- Six of these hold a shelf with a robot controller and its hood above a steel deck.
- Deck at z = 0; underside of the 3 mm steel shelf at z = 172. Each leg is welded to the shelf.
- Four of the six also get a lug at the deck, 25 wide and 5 thick, welded to one side and bolted down. The other two only stand on the deck.
- Weight on the shelf: about 30 kg together.
- Someone may lean on the hood with 300 N sideways, as high as its top at z = 475.
- Dry side of a factory floor, some dust.
- 300 a year.

The weight is nothing for six steel legs, 50 N each, so the sideways push sets the section. Only the four bolted legs resist it. Taken as cantilevers pushed at the height of the hood's top, each sees 75 N x 475 mm = 35.6 N m.

A 25 x 25 x 2 square tube with rounded corners has a section modulus of 1.23 cm³, which gives 29 MPa; mild steel S235 yields at 235 MPa. A smaller tube would be strong enough, but 25 mm matches the lug's width and gives it a flat side to be welded to. The 2 mm wall welds well to the 3 mm shelf.

The leg is sawn square to 172 mm, with no holes: everything that needs a screw is on the lug. It is powder coated together with the stand after welding.

The part in CadQuery (millimetres):

```python
"""Stand leg. It starts at z = 0 on the deck; DECK_Z and BOX_Z0, the shelf's top, are heights above the floor."""

import cadquery as cq

DECK_Z = 125
BOX_Z0 = 300
STAND_TUBE = 25
STAND_WALL = 2
STAND_CORNER = 3
SHELF_T = 3


def tube(width, height, wall, corner, length):
    outer = cq.Workplane("XY").rect(width, height).extrude(length).edges("|Z").fillet(corner)
    inner = (
        cq.Workplane("XY")
        .rect(width - 2 * wall, height - 2 * wall)
        .extrude(length)
        .edges("|Z")
        .fillet(corner - wall)
    )
    return outer.cut(inner)


STAND_LEG_L = BOX_Z0 - SHELF_T - DECK_Z

leg = tube(STAND_TUBE, STAND_TUBE, STAND_WALL, STAND_CORNER, STAND_LEG_L)

result = leg
```
